Operators set the ends of a 500 mm sweep by eye and need to read where the moving saddle stands.

- The scale belongs on the upright side of a sheet cover, 620 mm long, which has a flat band 18.5 mm high.
- The saddle's edge is the pointer. It stands 27 mm from the cover's end at zero and moves 500 mm from there.
- The saddle passes 2 mm from the cover and must not touch the scale.
- Reading to 2 mm is enough; tens and fifties must stand out.
- The marks must outlast rust dust and wiping with solvent.
- One per machine, 200 a year.

Printed marks would wear under dust and solvent, so the ticks are engraved: 0.15 mm wide and 0.3 deep. The same laser then cuts the strip from 5052-H32 sheet, and it is anodised.

The sheet is 0.8 mm thick. That leaves 0.5 mm under the ticks and 1.2 mm to the passing saddle. At 11 mm wide the strip fits the flat band with room to spare, and its 616 mm stop 2 mm short of each end of the cover.

There is a tick every 2 mm from 0 to 500, 251 in all. Length tells them apart: 7 mm at each fifty, 5.25 at each ten and 2.8 between. There are no figures, so the operator counts the long ticks. The strip has no holes, since it is bonded on.

The model, in FreeCAD:

```python
"""Beam scale. x counts from the zero tick, 27 mm from the cover's end, and y down from the strip's upper edge."""

import FreeCAD as App
import Part
from FreeCAD import Vector

SCALE_T = 0.8
TICK_W, TICK_DEEP, TICK_STEP = 0.15, 0.3, 2  # a tick every 2 mm
STROKE = 500
BEAM_L = 608
BEAM_SCALE_W = 11
BALL_NUT_L = 35
BALL_FLANGE = (40, 30, 8)
SCREW_BEARING = (8, 22, 7, 12.1)
MOUNT_BODY_L = 28
NOSE_LIP = 3
PAIR_Y = MOUNT_BODY_L + NOSE_LIP
PAIR_END = PAIR_Y + 2 * SCREW_BEARING[2]
RETAINER_T = 2
END_BLOCK_T = 12
BEAM_BUFFER_H = 8
OVERRUN = 5
SADDLE_L = 60
TRAVERSE_ZERO = PAIR_END + RETAINER_T + BEAM_BUFFER_H + OVERRUN + BALL_NUT_L - BALL_FLANGE[2] - SADDLE_L


def ticks(wide):
    """Place and length of each tick on a strip of this width."""
    return [(at, (wide - 4) * (1 if at % 50 == 0 else 0.75 if at % 10 == 0 else 0.4)) for at in range(0, STROKE + 1, TICK_STEP)]


BEAM_SCALE = (BEAM_SCALE_W, 2 - TRAVERSE_ZERO, BEAM_L + END_BLOCK_T - 2 - TRAVERSE_ZERO)
TICK_EDGE = 1


def scale_strip(wide, start, end):
    strip = Part.makeBox(end - start, wide, SCALE_T, Vector(start, 0, 0))
    marks = [
        Part.makeBox(TICK_W, long, TICK_DEEP, Vector(at - TICK_W / 2, TICK_EDGE, SCALE_T - TICK_DEEP))
        for at, long in ticks(wide)
    ]
    return strip.cut(marks)


result = scale_strip(*BEAM_SCALE)
Part.show(result)
```
